This is the oil housing of a three-plunger pump on a truck, 1,000 a year. From the crank axis at mid-width, x runs along the crank, y toward the plungers and z up. Bearings of 62 mm outside diameter start at x ±57. Their covers, with 65 mm spigots and four M6 screws on an 84 mm circle, seat at x ±80. Crossheads of 30 mm slide at x 0 and ±44, with 32 × 7 mm oil seals at y 91 to 98. The manifold face is at y 138, with M8 bolts at x ±22 and ±66, z ±19, and 37 mm registers 8 mm deep. A rear cover seats at y −54 with M6 screws at x ±66, z ±52. M8 foot screws enter at x ±42, y −2 and 82, z −74; an M8 draw rod at z −84. A vented G3/8 oil cap screws in on top at x 0, y 112, z 60. Two plungers at once each pull with 9.1 kN. Leaked water must escape before the oil seals.

The shape is a closed box with inner passages, so it is sand cast in aluminium A356 with two cores, then machined and powder coated. Outside walls have 1.5° of draft.

The 18.2 kN from two plungers runs from the manifold face to the bearings. On its way it passes a drain gap, 16 mm long and open below, where leaked water falls out. The gap is 104 mm wide, which leaves side walls about 16 mm thick to carry the pull, but the 33.5 mm bores in front of the outer oil seals thin them to about 7 mm at mid-height. Below the gap's roof the two walls keep about 950 mm² together, so even alone they carry the pull at about 19 MPa on average, which is low for A356. Where the guide block meets the deeper sump, a 12 mm cove replaces a sharp corner.

Each cylinder's register, oil seal seat and crosshead guide are bored in one setting from the front, so they share an axis. The bearing seats are also bored together, and the 65 mm spigot seats are wider so that one boring head reaches through. A cored gallery above the guides opens into the oil room. The draw rod screws into a lug under the case.

CAD program (CadQuery, mm):

```python
"""Crankcase. The origin is on the crank axis at mid-width, with the plungers toward -y: each y of the brief changes its sign here."""

from math import cos, radians, sin, tan
import cadquery as cq

X, Y, Z = cq.Vector(1, 0, 0), cq.Vector(0, 1, 0), cq.Vector(0, 0, 1)
M6 = (6, 1, 5)
M8 = (8, 1.25, 6.8)
G38 = (16.662, 1.337, 15.25)
LEAD, LEAD_ANGLE = 0.6, 30  # the lead-in of a bore that a seal is pushed into
LEAD_L = LEAD / tan(radians(LEAD_ANGLE))
DECK_Z = 71
PUMP_Y = -84
PUMP_Z = 182
RAIL_H = 37
RAIL_Y = -124
PAD_X, PAD_Y, PAD_Z = 42, 42, DECK_Z + RAIL_H - PUMP_Z  # the pump's feet, about the rails' middle
DRAW_Z = 98
PITCH = 44
THROWS = [(-PITCH, 120), (0, 0), (PITCH, 240)]  # place along the shaft, angle
CYLINDERS = [x for x, _ in THROWS]
BEARING_D = 62
GUIDE_D = 30
CAST_DRAFT, CASE_X, CASE_Z, CASE_REAR, CASE_NOSE, CASE_FRONT = 1.5, 68, 57, 54, -130, -138
ROOM_X, ROOM_Z, ROOM_FRONT, ROOM_R, BLOCK_Z, GUIDE_END, GAP = 60, 50, -44, 12, 24, -32, (-114, -98)
GAP_X, SUMP_R = 52, 12  # the plungers' thrust runs through the walls beside the drain gap and the cove between guide block and sump
RIM_X, RIM_Z, RIM_T, NOSE_X, NOSE_Z, SIDE_X, SIDE_D, SIDE_PCD = 74, 60, 17, 75, 30, 80, 100, 84
FILLER_Y, FILLER_Z, LUG_Y, OIL_SEAL, REGISTER, REGISTER_D = -112, 60, (-50, -28), (32, 7), 5, 37
LUG_SEAT, LUG_SPOT = cq.Vector(0, LUG_Y[0] + 4, DRAW_Z - PUMP_Z), 18  # takes the draw rod and its jam nut
PAD_TAP, FILLER_TAP, BOLT_TAP, LID_TAP, SIDE_TAP = 15, 15.5, 16, 12, 11
PADS = [(i * PAD_X, RAIL_Y - PUMP_Y + j * PAD_Y) for i in (-1, 1) for j in (-1, 1)]
LID_SCREWS = [(i * 66, j * 52) for i in (-1, 1) for j in (-1, 1)]
SUPPORT_T = 3
SPIGOT_SEAT = 65
BOLTS = [(x * PITCH / 2, z) for x in (-3, -1, 1, 3) for z in (-19, 19)]


def tapped(thread, depth):
    return [(thread[0], depth), (thread[2], depth + round(2 * thread[1], 1))]


def stepped(steps, leads=()):
    """The outline of a hole of (diameter, depth) steps. The diameters in leads begin with a lead-in."""
    mouth = lambda d, top: [(d + 2 * LEAD, top), (d, top + LEAD_L)] if d in leads else [(d, top)]
    return [point for (_, top), (d, depth) in zip([(0, 0), *steps], steps) for point in [*mouth(d, top), (d, depth)]]


SEAL_STEPS = [(REGISTER_D, REGISTER + SUPPORT_T), (OIL_SEAL[0] + 1.5, GAP[1] - CASE_FRONT), (OIL_SEAL[0], GAP[1] - CASE_FRONT + OIL_SEAL[1]), (GUIDE_D, GUIDE_END - CASE_FRONT)]
SIDE_STEPS = [(SPIGOT_SEAT, 6.5), (BEARING_D, SIDE_X)]  # the cup stands out of its seat, so the shim bears on it alone
CASE_SEATS = [REGISTER_D, OIL_SEAL[0]]


def facing(origin, way):
    """A place whose z axis points that way."""
    return cq.Plane(origin, normal=way).location


def spin(outline):
    """Revolves (diameter, z) points, closed along the axis."""
    points = [(0, outline[0][1]), *[(d / 2, z) for d, z in outline], (0, outline[-1][1])]
    return cq.Workplane("XZ").polyline(points).close().revolve(360, (0, 0, 0), (0, 1, 0))


def holes(body, steps, *places, leads=()):
    """Stepped holes of (diameter, depth) that go in against each place's z axis."""
    drill = spin([(d, -z) for d, z in stepped(steps, leads)]).val()
    return body.cut(cq.Workplane().newObject([drill.moved(place) for place in places]))


def drafted(x, y, z, r, edge, draft, at=0):
    """A box that is widest at z = 0 and drafted toward both ends; r rounds its upright corners, edge its ends.
    It is then raised by at."""
    plan = cq.Sketch().rect(x[1] - x[0], y[1] - y[0]).vertices().fillet(r)
    box = cq.Workplane()
    for end in filter(None, z):
        box = box.union(cq.Workplane().placeSketch(plan).extrude(end, taper=draft))
    box = box.faces("|Z").filter(lambda f: abs(f.Center().z) > 0.1).edges().fillet(edge)
    return box.translate((sum(x) / 2, sum(y) / 2, at))


def blend(joined, body, feature, r=2):
    """Rounds the root of a feature: the edges that neither the body nor the feature had by itself."""
    old = cq.Compound.makeCompound(body.edges().vals() + feature.edges().vals())
    is_new = lambda e: old.distance(cq.Vertex.makeVertex(*e.positionAt(0.5).toTuple())) > 1e-3
    return joined.edges().filter(is_new).fillet(r)


def bolt_circle(pcd, count, start=45):
    return [(pcd / 2 * cos(radians(start + k * 360 / count)), pcd / 2 * sin(radians(start + k * 360 / count))) for k in range(count)]


def crankcase_outside():
    """The casting's outside, parted at z = 0. Faces that are machined stand long."""
    sump = ROOM_FRONT - (CASE_X - ROOM_X)
    body = drafted((-CASE_X, CASE_X), (CASE_NOSE, CASE_REAR), (-CASE_Z, CASE_Z), 8, 4, CAST_DRAFT)
    below = drafted((-2 * CASE_X, 2 * CASE_X), (2 * CASE_NOSE, sump), (0, CASE_Z), 2 * SUMP_R, SUMP_R, CAST_DRAFT, at=-BLOCK_Z - CASE_Z)
    casting = blend(body.cut(below), body, below, 3)
    rim = drafted((-RIM_X, RIM_X), (CASE_REAR - RIM_T, CASE_REAR + 14), (-RIM_Z, RIM_Z), 6, 4, CAST_DRAFT)
    casting = blend(casting.union(rim), casting, rim)
    nose = drafted((-NOSE_X, NOSE_X), (CASE_FRONT - 14, GAP[0]), (-NOSE_Z, NOSE_Z), 5, 3, CAST_DRAFT)
    casting = blend(casting.union(nose), casting, nose)
    casting = casting.union(cq.Workplane("YZ").circle(SIDE_D / 2).extrude(SIDE_X + 6, both=True))
    lug = drafted((-12, 12), LUG_Y, (DRAW_Z - PUMP_Z - 11, 0), 6, 3, CAST_DRAFT)
    casting = blend(casting.union(lug), casting, lug)
    for x, y in PADS:
        pad = spin([(21, PAD_Z - 2), (25, 0)]).translate((x, y, 0))
        casting = blend(casting.union(pad), casting, pad, 3)
    top = drafted((7 - CASE_X, CASE_X - 7), (CASE_NOSE + 7, CASE_REAR - RIM_T - 7), (0, 4), 5, 1, 10, at=CASE_Z - 2.5)
    filler = spin([(30, CASE_Z - 3), (28, FILLER_Z + 2)]).translate((0, FILLER_Y, 0))
    return casting.union(top).union(filler)


def crankcase_room():
    """What the two cores form: the oil room with its gallery over the guides, and the drain gap in front of the oil seals."""
    room = drafted((-ROOM_X, ROOM_X), (ROOM_FRONT, CASE_REAR + 45), (-ROOM_Z, ROOM_Z), ROOM_R + 3, ROOM_R, CAST_DRAFT)
    gallery = drafted((2 - ROOM_X, ROOM_X - 2), (CASE_NOSE + 8, 0), (-12, 12), 12, 8, CAST_DRAFT, at=BLOCK_Z + 12)
    gap = drafted((-GAP_X, GAP_X), GAP, (-50, BLOCK_Z - 7), 6, 3, CAST_DRAFT)
    return room.union(gallery).union(gap)


machined = cq.Workplane(origin=(0, CASE_FRONT, -100)).box(2 * SIDE_X, CASE_REAR - CASE_FRONT, FILLER_Z + 100, centered=(True, False, False))
case = crankcase_outside().intersect(machined).cut(crankcase_room())
case = holes(case, [(30, 3)], *[facing((x, y, PAD_Z), Z) for x, y in PADS])
case = holes(case, tapped(M8, PAD_TAP), *[facing((x, y, PAD_Z), -Z) for x, y in PADS])
case = holes(case, SIDE_STEPS, *[facing((i * SIDE_X, 0, 0), X * i) for i in (-1, 1)], leads=[SPIGOT_SEAT])
case = holes(case, tapped(M6, SIDE_TAP), *[facing((i * SIDE_X, y, z), X * i) for i in (-1, 1) for y, z in bolt_circle(SIDE_PCD, 4)])
case = holes(case, tapped(M6, LID_TAP), *[facing((x, CASE_REAR, z), Y) for x, z in LID_SCREWS])
case = holes(case, SEAL_STEPS, *[facing((x, CASE_FRONT, 0), -Y) for x in CYLINDERS], leads=CASE_SEATS)
case = holes(case, tapped(M8, BOLT_TAP), *[facing((x, CASE_FRONT, z), -Y) for x, z in BOLTS])
case = holes(case, [(G38[0], FILLER_TAP)], facing((0, FILLER_Y, FILLER_Z), Z))
case = holes(case, [(LUG_SPOT, 4), (M8[0], 30)], facing(LUG_SEAT - Y * 4, -Y))

result = case
```
